We need 4,000 pistons a year for a double-acting air cylinder with an oval bore, 32 x 23 mm with 8.5 corners, working at up to 8 bar. From the centre of the piston's underside at its lowest position, it rests in a cover recess 30.8 x 21.8 whose rim stands 2.2 higher, and rises 7.68 until it stops on a roof boss, 20 x 12.4 with 6 mm corners, whose face is 12.58 up; the roof itself is at 16.58. A 7.95 mm rod with an M4 thread ends 3.1 above the underside and takes 539 N upward and 499 N downward, a rubber ring 2 wide and 1.9 deep seals the rim, and magnetic switches in the front wall, 2.5 either side of centre, must sense the piston, which should also help to guide the rod.

Light weight helps a fast stroke, so this is 6061-T6, milled from flat bar in two set-ups and hard anodised for sliding.

The rim has 0.06 mm of play a side in the bore, close enough to steady the rod when the load is one-sided. Its seal groove is 2.5 mm wide, with its floor 1.7 mm from the bore's wall, so the 1.9 mm ring is squeezed by 0.2 mm.

A dish 3.5 mm deep in the top takes the boss. Its floor is 4.9 mm up and meets the boss after exactly 7.68 mm, while the 8.4 mm high rim stays 0.5 mm below the roof for air to pass. A socket 1.8 mm deep in that floor centres the rod, and a countersunk M4 screw holds it from below. The rod's end and the screw's head are set in sealant, or air would leak through the screw's hole from one side of the piston to the other. The lower skirt is 0.9 mm smaller a side than the bore and dips into the cover.

Four pockets take 3 x 1.5 mm magnets, a pair on each side, so the piston fits either way round.

CAD program (build123d, mm):

```python
"""Piston."""

from collections import namedtuple
from math import radians, tan
from build123d import *

Screw = namedtuple("Screw", "d pitch length head_d head_h key")
DRILL_POINT = 118
EDGE = 0.3
BORE = (32, 23, 8.5)  # polished to Ra 0.4
PISTON_HEIGHT = 8.4
PISTON_PLAY = 0.06
SKIRT_INSET, SKIRT_HEIGHT = 0.9, 2.5  # the skirt dips into the cover
DISH_GAP, DISH_DEPTH, PILOT_DEPTH = 0.4, 3.5, 1.8  # the piston's recess for the boss
BOSS = (20, 12.4, 6)
PISTON_GROOVE_Z, PISTON_GROOVE_WIDTH, PISTON_GROOVE_DEPTH = 3.6, 2.5, 1.7  # depth from the bore's wall
ROD_BORE = 8
MAGNET_D, MAGNET_HEIGHT, MAGNET_Y, MAGNET_PLAY = 3, 1.5, 9, 0.1  # a pair on each side, so the piston fits either way round
PISTON_SCREW, PISTON_SCREW_HOLE, PISTON_SCREW_SUNK = Screw(4, 0.7, 10, 8.96, 2.48, 2.5), 4.5, 0.2  # ISO 10642
SLOT_X = 2.5
UPSIDE_DOWN = (180, 0, 0)


def grown(oval, by):
    """An oval that is larger by so much a side."""
    length, width, radius = oval
    return length + 2 * by, width + 2 * by, radius + by


def corners(x, y):
    return [(x, y), (-x, y), (-x, -y), (x, -y)]


def point_length(d):
    return d / 2 / tan(radians(DRILL_POINT / 2))


def stepped_hole(*steps, mouth=0, point=False):
    """A hole down from z = 0: steps of (diameter, depth), a chamfered mouth, a flat floor or a drill point."""
    (first, _), (last, deepest) = steps[0], steps[-1]
    outline, top = [(0, 0)] + [(first / 2 + mouth, 0)] * bool(mouth), mouth
    for d, depth in steps:
        outline += [(d / 2, -top), (d / 2, -depth)]
        top = depth
    with BuildPart() as hole:
        with BuildSketch(Plane.XZ):
            Polygon(*outline, (0, -deepest - point * point_length(last)), align=None)
        revolve(axis=Axis.Z)
    return hole.part


with BuildPart() as piston:
    with BuildSketch():
        RectangleRounded(*grown(BORE, -SKIRT_INSET))
    extrude(amount=SKIRT_HEIGHT)
    with BuildSketch(Plane.XY.offset(SKIRT_HEIGHT)):
        RectangleRounded(*grown(BORE, -PISTON_PLAY))
    extrude(amount=PISTON_HEIGHT - SKIRT_HEIGHT)
    levels = piston.edges().group_by(Axis.Z)
    chamfer(levels[0] + levels[-1], EDGE)
    with BuildSketch(Plane.XY.offset(PISTON_GROOVE_Z)):
        RectangleRounded(*BORE)
        RectangleRounded(*grown(BORE, -PISTON_GROOVE_DEPTH), mode=Mode.SUBTRACT)
    extrude(amount=PISTON_GROOVE_WIDTH, mode=Mode.SUBTRACT)
    with BuildSketch(Plane.XY.offset(PISTON_HEIGHT)):
        RectangleRounded(*grown(BOSS, DISH_GAP))
    extrude(amount=-DISH_DEPTH, mode=Mode.SUBTRACT)
    with Locations((0, 0, PISTON_HEIGHT - DISH_DEPTH)):
        add(stepped_hole((ROD_BORE, PILOT_DEPTH), mouth=EDGE), mode=Mode.SUBTRACT)
    with Locations((0, 0, PISTON_HEIGHT)), Locations(*corners(SLOT_X, MAGNET_Y)):
        Hole((MAGNET_D + MAGNET_PLAY) / 2, MAGNET_HEIGHT + MAGNET_PLAY)
    with Locations(Rot(*UPSIDE_DOWN)):
        CounterSinkHole(PISTON_SCREW_HOLE / 2, PISTON_SCREW.head_d / 2 + PISTON_SCREW_SUNK, counter_sink_angle=90)

result = piston.part
```
